Design the hub that carries a racing robot's tyre on its gearmotor. All distances run outboard from the motor's front face.

The gearbox is 16 mm round and ends at 16. Its shaft bush ends at 17.2, and a 6 mm clip on the shaft at 17.9. The shaft is 3 mm, ends at 27.5, and has a flat from 19.5 to its end, 1.0 mm off centre. The tyre is a bonded silicone band, 20 mm wide and 3 mm thick, 31 mm over the tread. A 4.2 mm hole can be moulded through it for a key. Put its middle as close to the bush as you can.

Keep everything between 5 and 35 mm. The inner face needs a flat ring for a striped sticker that an optical sensor reads. The wheel turns at up to 5,000 rpm, with 25 mN·m at stall and 1.1 N of weight. Teams change wheels with hand tools. Volume: 400 a year.

The gearbox stands where the hub wants to be, so I hollow the hub: a recess 17.5 mm wide and 12 mm deep goes over it with 0.75 mm all round. With the inner face at 6.6 mm, the recess floor clears the clip by 0.7 mm, and the tyre's middle lies at 17.6, just 0.4 mm past the bush.

The hub is turned from aluminium 6061 and weighs about 21 g. Tyre seat, recess and 3 mm bore are cut in one chucking, so they run true to each other. The seat is 25 mm across, between two rims 1 mm wide and 0.5 mm high that hold the tyre's edges.

An M3 set screw bears on the flat, 23.1 mm out. Its tip is 2 mm across and can press 1.0 mm beside the axis, so stall torque loads it with about 25 N. Further out its hole opens to 3.4 mm, and the key comes in through the tyre's 4.2 mm hole, which must stand right over it. The inner face keeps a flat ring 3.4 mm wide for the sticker. The outer face is slightly dished and has nine shallow blind holes.

The model, in OpenSCAD:

```openscad
// Wheel hub. Hollowed to reach back over the gearbox; the tyre is moulded on between two rims.
//
// z runs outboard from the hub's inner face, which lies 6.6 outboard of the motor's front face.

$fn = 96;
eps = 0.01;

M3 = 3;
M3_CORE = 2.5;
M3_CLEAR = 3.4;
SHAFT_D = 3;
HUB_D = 26;
HUB_L = 22;
HUB_RIM = 1;
HUB_CHAMFER = 0.4;
HUB_SEAT_D = 25;
RECESS_D = 17.5;
RECESS_DEPTH = 12;
// the outer face is faintly dished
DISH_D = 21;
DISH_DEPTH = 0.2;
DISH_RAMP = 0.6;
FACE_HOLE_D = 2.4;
FACE_HOLE_DEPTH = 2.5;
FACE_HOLE_R = 7.5;
FACE_HOLE_STEP = 25;
FACE_HOLE_GROUPS = 3;
DRILL_POINT = 118;
// along the radius
SET_SCREW_Z = 16.5;
SET_THREAD_END = 0.2;
SET_CORE_END = -2;
SET_THREAD_START = 8;
FACE_HOLE_ANGLES = [
    for (group = [0 : FACE_HOLE_GROUPS - 1], k = [-1 : 1])
        (group + 0.5) * 360 / FACE_HOLE_GROUPS + k * FACE_HOLE_STEP
];

rim = HUB_D / 2;
seat = HUB_SEAT_D / 2;
recess = RECESS_D / 2;
bore = SHAFT_D / 2;
c = HUB_CHAMFER;

// The room that a twist drill leaves, from z = 0 down.
module drilled(d, depth) {
    rotate_extrude()
        polygon([
            [0, eps],
            [0, -depth - d / 2 / tan(DRILL_POINT / 2)],
            [d / 2, -depth],
            [d / 2, eps]
        ]);
}

module hub_body() {
    rotate_extrude()
        polygon([
            [recess + c, 0],
            [rim - c, 0],
            [rim, c],
            [rim, HUB_RIM],
            [seat, HUB_RIM],
            [seat, HUB_L - HUB_RIM],
            [rim, HUB_L - HUB_RIM],
            [rim, HUB_L - c],
            [rim - c, HUB_L],
            [DISH_D / 2, HUB_L],
            [DISH_D / 2 - DISH_RAMP, HUB_L - DISH_DEPTH],
            [bore, HUB_L - DISH_DEPTH],
            [bore, RECESS_DEPTH + c],
            [bore + c, RECESS_DEPTH],
            [recess, RECESS_DEPTH],
            [recess, c]
        ]);
}

difference() {
    hub_body();

    for (angle = FACE_HOLE_ANGLES)
        rotate([0, 0, angle])
            translate([FACE_HOLE_R, 0, HUB_L])
                drilled(FACE_HOLE_D, FACE_HOLE_DEPTH);

    // M3 for the set screw, opened out at the top
    translate([seat, 0, SET_SCREW_Z])
        rotate([0, 90, 0]) {
            drilled(M3_CORE, seat - SET_CORE_END);
            translate([0, 0, SET_THREAD_END - seat])
                cylinder(d = M3, h = seat - SET_THREAD_END + eps);
            drilled(M3_CLEAR, seat - SET_THREAD_START);
        }
}
```
